- Job: pass a bolt's pull into the cast aluminium core of a prosthetic foot, while letting the bolt change its angle.
- Datum: the pivot of the ankle setting, z up along the core's bore.
- Below: a spherical washer, 21 mm across, convex side up, with a radius of 15 mm about the datum. The M10 bolt through it swings 0 to 8° to one side.
- Above: the core's shoulder at z = 20, round a 19.2 mm hole. The recess under it is 28.1 mm across and open downward to z = −10.
- Load: 22 kN of steady preload, plus walking loads.
- The bolt, washer and key come in from below.
- Some damp reaches it through the heel.
- 200 pieces a year.

A spherical washer bearing straight on cast aluminium would put 22,000 N on about 170 mm², or 130 MPa, and would rub there at each setting. A turned C45 sleeve, zinc-plated, takes that contact and spreads it. Its top ring bears on the shoulder with 22,000 / 283 mm² = 78 MPa.

The sleeve is 28 mm outside, which leaves 0.1 mm in the recess, and 12 mm long. Its hollow seat has the washer's 15 mm radius about the pivot. The seat's mouth is 24 mm wide, so the washer's rim stays on it at 8°.

The throat is 15 mm. At its upper end, 16.5 mm above the pivot, the swung bolt reaches 16.5 × tan 8° + 5.05 = 7.4 mm from the axis and just clears. Above that the bore opens to 19.2 mm, in line with the core's hole.

The part in OpenSCAD (millimetres):

```openscad
// Bolt sleeve. The seat of the foot bolt's spherical washer; it spreads the preload over the shoulder in the foot's core, the keel.
// z = 0 is the sleeve's lower end, 8 above the pivot; ANKLE_Z, SLEEVE_Z, SLEEVE_TOP and THROAT_TOP are heights above the floor.

$fn = 96;

ANKLE_Z = 30;  // centre of the ankle's pitch
RING_R = 15;
EDGE = 0.5;  // lead-ins and broken edges
KEEL_BORE = 19.2;
SLEEVE_D = 28;
SLEEVE_Z = 38;
SLEEVE_TOP = 50;
SLEEVE_MOUTH = 24;
SLEEVE_THROAT = 15;
THROAT_TOP = 46.5;

length = SLEEVE_TOP - SLEEVE_Z;
throat = THROAT_TOP - SLEEVE_Z;

// The spherical seat's profile, from the throat down to the mouth.
seat_steps = 12;
seat_from = acos(SLEEVE_THROAT / 2 / RING_R);
seat_to = acos(SLEEVE_MOUTH / 2 / RING_R);
seat = [for (i = [0:seat_steps])
    let (a = seat_from + (seat_to - seat_from) * i / seat_steps)
    [RING_R * cos(a), ANKLE_Z - SLEEVE_Z + RING_R * sin(a)]];

module half() {
    polygon(concat(
        [
            [SLEEVE_MOUTH / 2, 0],
            [SLEEVE_D / 2 - EDGE, 0],
            [SLEEVE_D / 2, EDGE],
            [SLEEVE_D / 2, length - EDGE],
            [SLEEVE_D / 2 - EDGE, length],
            [KEEL_BORE / 2, length],
            [KEEL_BORE / 2, throat + 1],
            [SLEEVE_THROAT / 2, throat]
        ],
        seat
    ));
}

module sleeve() {
    rotate_extrude() half();
}

sleeve();
```
